This is the load-carrying body of a lifting S-hook with a sprung latch at each end. Datum: its middle, with x along the stretch between the ends and y across it, in the plane of the S. Both ends are alike after half a turn.

- Carries 7.36 kN from end to end; no set at 1.5 times, no break at 4 times.
- Two latch brackets are welded to it at x = -22.5 (on the +y side) and x = 22.5 (on the -y side). Their feet are 25 mm long and hollowed to a 9 mm radius along x.
- Each latch pivots 18 mm off the x axis, at its bracket. Its nose sweeps a 59.5 mm radius.
- Shut, the noses press outward at (14, 64) and (-14, -64). Their vees fit an 18 mm round parallel to x, with its axis at y = ±72.
- Links 25 mm thick must sit clear of the sweep.
- Bearing points at most 180 mm apart.
- Marking field at least 40 x 7 mm.
- Outdoors; 5,000 a year. No hot forming.

The bracket feet and the latch vees both call for an 18 mm round, so the hook is bent from one bar, with no forging dies. The tips' axes lie 72 mm off the shank's, which gives both bends a 36 mm centre-line radius.

The moment in a bend is 7,360 N x 36 mm = 265 N m. With the curve's factor of 1.23 and the direct tension, the inside sees about 600 MPa, or 900 MPa at 1.5 times the load. The steel is 42CrMo4, bent soft, preheated to weld on the brackets, and only then hardened to about 40 HRC for a yield near 1,100 MPa. Welding after hardening would soften the shank beside the feet and could crack it.

The bearing points are 160 mm apart. That leaves the shank straight to 38.9 mm each side of the middle, and the feet end at 35 mm. A 25 mm link in the bowl clears the nose by about 5 mm.

The tips are 33.5 mm long and end at x = ±5.4, so each nose lands well past the end, which has a 1.5 mm chamfer. The marking flat is milled 1 mm deep on the side of the shank, near the neutral axis, and measures 45 x 8.2 mm between its end radii.

The part in CadQuery (millimetres):

```python
"""Hook."""

import cadquery as cq
from math import sqrt

BAR_D = 18
INSIDE_LENGTH = 160
BEND_R = 36  # centre line
TIP_LENGTH = 33.5
END_CHAMFER = 1.5
FIELD_FROM, FIELD_TO = -31, 16  # flat for the load marking: milled instead of coined
FIELD_DEPTH, FIELD_R = 1, 1
BOWL_RISE = (INSIDE_LENGTH + BAR_D) / 2 - BEND_R
HALF_SHANK = sqrt(BOWL_RISE**2 - BEND_R**2)

path = (
    cq.Workplane("XY")
    .moveTo(TIP_LENGTH - HALF_SHANK, -2 * BEND_R)
    .lineTo(-HALF_SHANK, -2 * BEND_R)
    .threePointArc((-HALF_SHANK - BEND_R, -BEND_R), (-HALF_SHANK, 0))
    .lineTo(HALF_SHANK, 0)
    .threePointArc((HALF_SHANK + BEND_R, BEND_R), (HALF_SHANK, 2 * BEND_R))
    .lineTo(HALF_SHANK - TIP_LENGTH, 2 * BEND_R)
)

hook = (
    cq.Workplane("YZ", origin=(TIP_LENGTH - HALF_SHANK, -2 * BEND_R, 0))
    .circle(BAR_D / 2)
    .sweep(path)
    .faces("%PLANE")
    .edges()
    .chamfer(END_CHAMFER)
)

# Marking flat
field = (
    cq.Workplane("XY")
    .box(FIELD_TO - FIELD_FROM, BAR_D, BAR_D / 2, centered=(False, True, False))
    .edges("|Y")
    .fillet(FIELD_R)
    .translate((FIELD_FROM, 0, BAR_D / 2 - FIELD_DEPTH))
)

result = hook.cut(field)
```
